- Drives roller chain 06B (9.525 mm pitch, 6.35 mm rollers) at six places in a wood feeder, always with 13 teeth.
- Shaft 15 mm, with a parallel key 5 mm wide. At five places it is 12 mm long and centred on the chain, at the sixth it is longer. The key stands 2 mm out of the shaft.
- Datum: the chain's middle plane. The parts that hold it along the shaft stand 7.5 mm to either side, except that at five places one of them is a sleeve that doesn't turn with the shaft and stands 7.8 mm away.
- It must fit either way round.
- The chain's side plates come down to 15.2 mm from the axis.
- Torque up to 21 Nm, at less than 100 rpm, in both directions.
- Grease and wood dust.
- 7,200 a year.

Thirteen teeth at this pitch give a pitch diameter of 39.8 mm. The toothed rim is 5.3 mm wide, to run between the chain's inner plates, and narrows at its tips so that the chain finds its way on.

The hub is 15 mm long and stands out equally on both sides. It fills the space between its neighbours without washers, but for 0.3 mm of running play beside a sleeve, and fits either way round. At 26 mm across it stays 2.2 mm under the chain's plates and leaves 2.9 mm at the keyway's corners.

The 12 mm key is the tightest point. It has round ends, so only 7 mm of its length bears: 21 Nm / 8.3 mm / (2.4 x 7 mm) = 150 MPa. C45 carries that, and its teeth suit this slow, greased chain.

The blank is turned and reamed from bar, the tooth gaps are milled and the keyway is broached right through.

The part in FreeCAD (millimetres):

```python
"""Sprocket."""

import math
import FreeCAD as App
import Part
from FreeCAD import Vector

Z = Vector(0, 0, 1)
EDGE = 0.5
CHAIN = 9.525
CHAIN_ROLLER = 6.35
TOOTH_W = 5.3
SMALL = 13
AXLE_D, SPROCKET_HUB, SPROCKET_L, KEY = 15, 26, 15, 5
KEYWAY = KEY + 0.03


def polar(r, angle):
    return Vector(r * math.cos(math.radians(angle)), r * math.sin(math.radians(angle)), 0)


def spun(points):
    """A turned piece from the (radius, z) points of its half section."""
    corners = [Vector(r, 0, z) for r, z in points]
    face = Part.Face(Part.makePolygon(corners + corners[:1]))
    return face.revolve(Vector(0, 0, 0), Z, 360)


def keyway(shaft, z0, z1):
    """DIN 6885 keyway in a hub."""
    return Part.makeBox(shaft / 2 + 2.3, KEYWAY, z1 - z0, Vector(0, -KEYWAY / 2, z0))


def pitch_r(teeth):
    return CHAIN / 2 / math.sin(math.pi / teeth)


def tooth_gap(teeth):
    """ISO 606 gap along x: the floor of the seat, and the seat's end, the flank's middle and the tip on its +y side."""
    p, seat, flank = pitch_r(teeth), 0.505 * CHAIN_ROLLER, 0.12 * CHAIN_ROLLER * (teeth + 2)
    t = 70 - 45 / teeth
    end, centre = (Vector(p, 0, 0) + polar(s, 180 - t) for s in (seat, seat + flank))
    r = p + 2.5
    c = centre.Length
    tip = polar(r, math.degrees(math.atan2(centre.y, centre.x) - math.acos((c ** 2 + r ** 2 - flank ** 2) / (2 * c * r))))
    out = (end + tip) * 0.5 - centre
    mid = centre + out * (flank / out.Length)
    return Vector(p - seat, 0, 0), end, mid, tip


def sprocket_rim(teeth):
    """(radius, z) of the toothed rim, which narrows to its tips."""
    tip, w = pitch_r(teeth) + 2, TOOTH_W / 2
    return [(tip - 4, -w), (tip, 1 - w), (tip, w - 1), (tip - 4, w)]


def cut_teeth(wheel, teeth):
    floor, end, mid, tip = tooth_gap(teeth)
    flip = lambda v: Vector(v.x, -v.y, 0)
    X = Vector(1, 0, 0)
    outline = Part.Wire([
        Part.Arc(end, floor, flip(end)).toShape(),
        Part.Arc(flip(end), flip(mid), flip(tip)).toShape(),
        *Part.makePolygon([flip(tip), flip(tip) + X, tip + X, tip]).Edges,
        Part.Arc(tip, mid, end).toShape(),
    ])
    gap = Part.Face(outline).extrude(Z * (2 * TOOTH_W)).translated(Z * -TOOTH_W)
    return wheel.cut([gap.rotated(Vector(0, 0, 0), Z, k * 360 / teeth) for k in range(teeth)])


def sprocket_shape(teeth):
    r, low, top = SPROCKET_HUB / 2, -SPROCKET_L / 2, SPROCKET_L / 2
    return [(r - EDGE, low), (r, low + EDGE), (r, -TOOTH_W / 2), *sprocket_rim(teeth), (r, TOOTH_W / 2), (r, top - EDGE), (r - EDGE, top)]


teeth = SMALL

shape = sprocket_shape(teeth)
low, top = shape[0][1], shape[-1][1]
# the bore has a lead-in chamfer at the top
bore = [(AXLE_D / 2 + EDGE, top), (AXLE_D / 2, top - EDGE), (AXLE_D / 2, low)]
wheel = spun(shape + bore)
wheel = cut_teeth(wheel, teeth)
wheel = wheel.cut(keyway(AXLE_D, low, top))

result = wheel
Part.show(result)
```
